The friction disc of a small holding brake must turn with the motor's shaft yet slide along it. Design the hub that couples them; we need 30,000 a year.

Take the shaft's shoulder as zero. The hub's seat is 19.03 mm in diameter and runs back to 15.7 mm, where a circlip's groove begins. A key 6 mm wide and 14 long stands up to 12 mm from the axis. The hub goes on from the rear.

The disc comes on later, also from the rear, over the fitted circlip, whose lugs reach 12.9 mm from the axis. It sits between 10 and 19 mm and moves about 0.1 mm. Its hole will be cut to your profile with 0.05 mm of play a side, in a boss 38 mm across. The brake can pass 3.7 N m. It runs dry, with some friction dust.

A square is the simplest profile that turns the disc and lets it slide. The disc must pass over the circlip, which can turn in its groove, so I need about 25.8 mm across the flats. I take 26, with corners rounded to 4 mm. These reach 16.7 mm from the axis and leave about 2 mm of the disc's boss outside them.

The keyway points into a corner. There 4.4 mm of metal lies above the middle of its floor at 12.3 mm; under a flat it would be 0.7. At 3.7 N m each flat pushes near its end with about 3.7 / (4 × 0.009) = 103 N.

The section is constant over the 15.7 mm length, so the part is pressed from steel powder and sintered, with square and keyway finished in the press. Only the 19 H7 bore is turned, for its press fit, with a 0.5 mm chamfer at the end that goes on first.

CAD program (OpenSCAD, mm):

```openscad
// Brake hub.

$fn = 96;

LEAD_IN = 0.5;
KEY_W = 6;
HUB_KEYWAY_DEPTH = 2.8;
HUB_L = 15.7;
HUB_BORE = 19;
HUB_SQUARE = 26;
HUB_CORNER_R = 4;

eps = 0.01;

module hub_square() {
    rotate(45)
        offset(r = HUB_CORNER_R)
            square(HUB_SQUARE - 2 * HUB_CORNER_R, center = true);
}

module hub_bore(d) {
    circle(d = d);
    translate([0, -KEY_W / 2])
        square([HUB_BORE / 2 + HUB_KEYWAY_DEPTH, KEY_W]);
}

module hub_mouth() {
    translate([0, 0, -eps])
        cylinder(
            h = LEAD_IN + 2 * eps,
            r1 = HUB_BORE / 2 + LEAD_IN + eps,
            r2 = HUB_BORE / 2 - eps
        );
}

difference() {
    linear_extrude(HUB_L)
        hub_square();
    translate([0, 0, -eps])
        linear_extrude(HUB_L + 2 * eps)
            hub_bore(HUB_BORE);
    hub_mouth();
}
```
